Condensate and spills collect in a tray round a PCR block and must not reach the Peltier devices below; a seal, 2,400 a year, has to close the joint between the two. Measured from the block's centre, its flange is 117 x 89 mm and stands in a tray opening of 118 x 90 mm with both undersides flush, and 1 mm below them lies a circuit board with a window of 111 x 83 mm for the devices. The tray's underside is flat out to 142 x 102 mm, the block runs from 4 to 99 °C, and the seal must not push the tray and the board apart noticeably.

The leak path is a 0.5 mm gap all round the flange, so one flat frame under that gap can seal block and tray together. I cut it on a steel-rule die from self-adhesive foam, a closed-cell silicone sponge: it does not soak up water, stands 99 °C and presses only lightly. The adhesive holds it on the board until the stack is closed.

- It is 1.5 mm thick in a 1 mm space, so it is squeezed by a third.
- The window is 111 x 83 mm, the same as the board's, and leaves the Peltier devices free.
- The outside is 126 x 98 mm. Of the 7.5 mm web, 3 mm lies under the flange, 0.5 mm under the gap and 4 mm under the tray, so each side of the joint has its own land.
- The outer corners have a radius of 5 mm.

CAD program (CadQuery, mm):

```python
"""Block gasket."""

import cadquery as cq

BOARD_WINDOW = (111, 83)
FLANGE = (117, 89, 2.5)

gasket = (
    cq.Workplane("XY")
    .rect(FLANGE[0] + 9, FLANGE[1] + 9)
    .extrude(1.5)
    .edges("|Z")
    .fillet(5)
)
window = cq.Workplane("XY").rect(*BOARD_WINDOW).extrude(1.5).edges("|Z").fillet(1)

result = gasket.cut(window)
```
